- Job: carry one rotor of a drone out from the hub, with its supply and signal leads inside. Distances are from the hub's axis.
- Root: two split clamps, each 7 mm long, bored 25 mm, centred at 35 and 49 mm. An M3 screw from above keys the arm at 42 mm.
- Tip: a socket bored 25.1 mm, with its floor at 222.5 mm. A 3 mm pin crosses it horizontally at 216 mm.
- A plug of 10.2 × 5.2 mm must pass through from end to end.
- Load: 15 N upward at 250 mm. The tip may rise 2 mm at most.
- It works outdoors in light rain; chafed leads must not short through it.
- 750 a year, at the lowest cost that holds.

Bending is worst at the outer clamp's face, 52.5 mm out: 15 N × 197.5 mm = 3.0 N m. A tube 25 mm outside with a 1 mm wall has a section modulus of 435 mm³, so it sees 7 MPa. That is little enough for phenolic laminate tube, which costs less than carbon and doesn't conduct where a lead might rub. Taking 7 GPa for its stiffness, the tip rises about 1 mm. The 23 mm bore passes the plug easily.

The tube is standard stock, sawn to 191 mm: from the inner clamp's inner face at 31.5 mm to the socket's floor.

Two cross features are drilled in a jig, so that they keep their angle to each other. One is a 3.2 mm hole through the top wall only, 10.5 mm from the root, for the key screw. The other is 3.1 mm through both walls, 6.5 mm from the tip, for the pin.

CAD program (OpenSCAD, mm):

```openscad
// Arm tube. Its root end lies at x = 0, which is 31.5 mm from the hub's axis;
// x points outward along the tube's axis, z up.

$fn = 96;

ROTOR_R = 250;
TUBE_D = 25;
TUBE_WALL = 1;
TUBE_ROOT = 31.5;
TUBE_L = 191;
CLAMP_RS = [35, 49];
KEY_R = (CLAMP_RS[0] + CLAMP_RS[1]) / 2;  // a screw between the clamps keys each arm; without it the slackened arm slides out
KEY_HOLE = 3.2;
PIN_D = 3;
PIN_X = 34;

difference() {
    rotate([90, 0, 90])
        linear_extrude(TUBE_L)
            difference() {
                circle(d = TUBE_D);
                circle(r = TUBE_D / 2 - TUBE_WALL);
            }

    // key screw, through the upper wall only
    translate([KEY_R - TUBE_ROOT, 0, 0])
        cylinder(d = KEY_HOLE, h = TUBE_D);

    // pin, through both walls
    translate([ROTOR_R - PIN_X - TUBE_ROOT, 0, 0])
        rotate([90, 0, 0])
            cylinder(d = PIN_D + 0.1, h = 2 * TUBE_D, center = true);
}
```
